A pick-and-place robot lifts small flat parts by suction. This part is the tip that touches them. It slides in a nozzle, pressed out by a spring, so that it gives way at touch-down.

- Nozzle bore: 4 mm H7, 9 mm deep from its mouth; its floor is the upper stop.
- Tip: 16 mm beyond the mouth at rest, sliding in by 2 mm.
- A 1.5 mm cross pin in the nozzle, its axis 2.17 mm beside the bore's axis and 5.25 mm above the mouth, must keep the part from falling out and turn it with the nozzle.
- Spring: 2.6 mm outside, 2.0 mm inside, pressing on the upper end with 1.5 to 2.4 N.
- Suction: 0.8 bar, coming down through the spring.
- Picked parts: up to 2 g and at least 3 mm across, moved at 35 m/s².
- 150 a year; dry air, constant rubbing.

Holding force comes first. A 2 mm bore at 0.8 bar gives 0.08 x 3.14 = 0.25 N, and lifting a 2 g part takes 0.002 x (35 + 9.8) = 0.09 N. Sideways it needs a friction of 0.07 / 0.23 = 0.3, which has to be tested. The tip is 3 mm outside, as small as the smallest part, with a 0.5 mm wall.

Above it a shank of 3.97 mm slides in the 4 mm bore. It is 7 mm long, so it meets the bore's floor after exactly 2 mm, and the long, close fit guides it and leaks little. Its upper end is a ring wide enough for the spring.

A flat 0.6 mm deep passes the cross pin and stops the needle from turning. It is 3.5 mm long: the pin's 1.5 mm plus the 2 mm stroke. The full round left above it, 1 mm high, rests on the pin and keeps the needle in. The wall under the flat is still 0.38 mm.

All of it but the flat is round, so I turn it from 303 stainless, which cuts cleanly and doesn't rust, and mill the flat.

The model, in CadQuery:

```python
"""Needle."""

import cadquery as cq

HOLDER_END = -35
NOZZLE_L = 11
NEEDLE_D, NEEDLE_BORE, TOOL_TIP = 3, 2, -62
NEEDLE_SHANK, NEEDLE_PLAY, NEEDLE_SHANK_L, NEEDLE_STROKE = 4, 0.03, 7, 2  # the needle gives way at touch-down
NEEDLE_PIN, NEEDLE_PIN_AT, NEEDLE_FLAT = (1.5, 6), (2.17, -5.75), 0.6  # a cross pin on a flat keeps it in and turns it

NEEDLE_OUT = HOLDER_END - NOZZLE_L - TOOL_TIP
NEEDLE_L = NEEDLE_OUT + NEEDLE_SHANK_L
FLAT_TOP = NEEDLE_OUT + NOZZLE_L + NEEDLE_PIN_AT[1] + NEEDLE_PIN[0] / 2
NEEDLE_FLAT_ZS = (FLAT_TOP - NEEDLE_PIN[0] - NEEDLE_STROKE, FLAT_TOP)


def make_needle():
    """Its tip lies at z = 0."""
    shank = NEEDLE_SHANK - NEEDLE_PLAY
    flat = (
        cq.Workplane("XY", origin=(0, shank / 2 - NEEDLE_FLAT, NEEDLE_FLAT_ZS[0]))
        .box(2 * shank, shank, NEEDLE_FLAT_ZS[1] - NEEDLE_FLAT_ZS[0], centered=(True, False, False))
    )
    return (
        cq.Workplane("XY")
        .circle(shank / 2)
        .extrude(NEEDLE_L)
        .cut(cq.Workplane("XY").circle(shank).circle(NEEDLE_D / 2).extrude(NEEDLE_OUT))
        .cut(cq.Workplane("XY").circle(NEEDLE_BORE / 2).extrude(NEEDLE_L))
        .cut(flat)
    )


result = make_needle()
```
